When the surgeon's assistant needs the shelf clear, the keyboard is parked below it. x is forward, y sideways and z up from the floor, in mm.

- Fixing: M4 threads in the shelf's underside at z = 1005.5, at x = −5 and 15, y = ±167. Screws go in from below.
- The shelf's rim hangs down to z = 973 and reaches forward to x = 215. The part stays behind it.
- Keyboard: 360 × 135 × 12, 0.7 kg. It slides in from the front, with at least 40 of height for a hand.
- A user may lean on the front edge with 50 N.
- Bare hands touch every edge.
- Wiped with disinfectant; 50 a year.

Floor, two arms and two tabs come from one blank of 2.5 mm S235, laser-cut and bent four times, so there is no weld to clean round.

The floor lies at z = 918. That leaves 52.5 mm under the shelf's rim. The keyboard takes 12 of it, so the hand gets 40.5. With the floor at z = 920 it would get 38.5, which is 1.5 short of its 40. The floor is 130 mm deep and 386 wide, and the arms stand 405 apart inside, so the keyboard goes between them.

The threads lie well behind the floor, so the arms slant back from x = 80 below to x = 5 above. Next to each bend they run upright for 12 mm, which keeps the bend lines square to the arm. A 50 N lean 170 mm ahead of the screws gives 8.5 N m. The tabs, 40 × 2.5 mm, twist most. A lean at the middle is shared by both: 3 × 4,250 / (40 × 2.5²) = 51 MPa, which even DC01 would bear. A lean at a front corner falls nearly all on one tab: up to 3 × 8,500 / (40 × 2.5²) = 102 MPa. The softest DC01 yields at 140 MPa, in shear at 0.58 × 140 = 81, so a tab of it could stay bent. The blank is therefore S235, which bears 0.58 × 235 = 136 MPa in shear.

The cut edges are broken by 0.3 mm and brushed, then powder coated. The sheet is bought pickled, so that no mill scale lies under the coat.

The model, in CadQuery:

```python
"""Keyboard tray, bent from S235 sheet."""

import cadquery as cq

SHELL_T = 3.5
SHELF_TOP = 1015
KEY_TRAY, KEY_TRAY_Z, KEY_TRAY_T, KEY_TRAY_ARM = (45, 175, 205), 918, 2.5, (80, 5, 40)  # back, front, half width; its slanted arms' middles below and above, and their width
CLEARANCE = {2: 2.4, 2.5: 2.9, 3: 3.4, 4: 4.5, 5: 5.5, 6: 6.6, 8: 9, 10: 11, 12: 13.5}
EDGE_BREAK = 0.3  # on cut edges that a hand meets, by chamfer mill, tumbler or brush


def break_edges(body, thick):
    """Breaks the cut edges of the sheet that is being built, on both sides; its round holes are covered by what sits in them."""
    cut = body.faces().filter(lambda f: any(abs(e.Length() - thick) < 0.001 for e in f.Edges()))
    return cut.edges().filter(lambda e: abs(e.Length() - thick) > 0.001).chamfer(EDGE_BREAK)


SHELF_PLATE_T = 6
SHELF_SEAT = SHELF_TOP - SHELL_T - SHELF_PLATE_T
KEY_TRAY_BEND, KEY_TRAY_TAB, KEY_TRAY_UPRIGHT = 3, 50, 12  # the tabs under the shelf


def key_tray_screws(z):
    return [(KEY_TRAY_ARM[1] + x, side * (KEY_TRAY[2] - KEY_TRAY_TAB + 12), z) for side in (1, -1) for x in (-10, 10)]


(back, front, wide), (foot, head, arm), t, r = KEY_TRAY, KEY_TRAY_ARM, KEY_TRAY_T, KEY_TRAY_BEND
low, high, tab = KEY_TRAY_Z, SHELF_SEAT, wide - KEY_TRAY_TAB
middle = cq.Workplane("XY", origin=(0, 0, (low + high) / 2))

# the bent section, open between the tabs
hollow = middle.box(2 * front, 2 * (wide - t), high - low - 2 * t).edges("|X").fillet(r)
gap = middle.box(2 * front, 2 * tab, high - low, centered=(True, True, False))
part = middle.box(2 * front, 2 * wide, high - low).edges("|X").fillet(r + t).cut(hollow).cut(gap)

# the slanted arms
edge = [(foot, low), (foot, low + KEY_TRAY_UPRIGHT), (head, high - KEY_TRAY_UPRIGHT), (head, high)]
arms = (
    cq.Workplane("XZ")
    .polyline([(x + arm / 2, z) for x, z in edge] + [(x - arm / 2, z) for x, z in edge[::-1]])
    .close()
    .extrude(wide, both=True)
)
part = part.intersect(arms)

# the floor
floor = (
    cq.Workplane("XY", origin=((back + front) / 2, 0, low))
    .rect(front - back, 2 * (wide - KEY_TRAY_UPRIGHT))
    .extrude(t)
    .edges("|Z")
    .fillet(10)
)
part = break_edges(part.union(floor), t)

# the screw holes in the tabs
screws = cq.Workplane("XY").pushPoints(key_tray_screws(high)).circle(CLEARANCE[4] / 2).extrude(-t)
result = part.cut(screws)
```
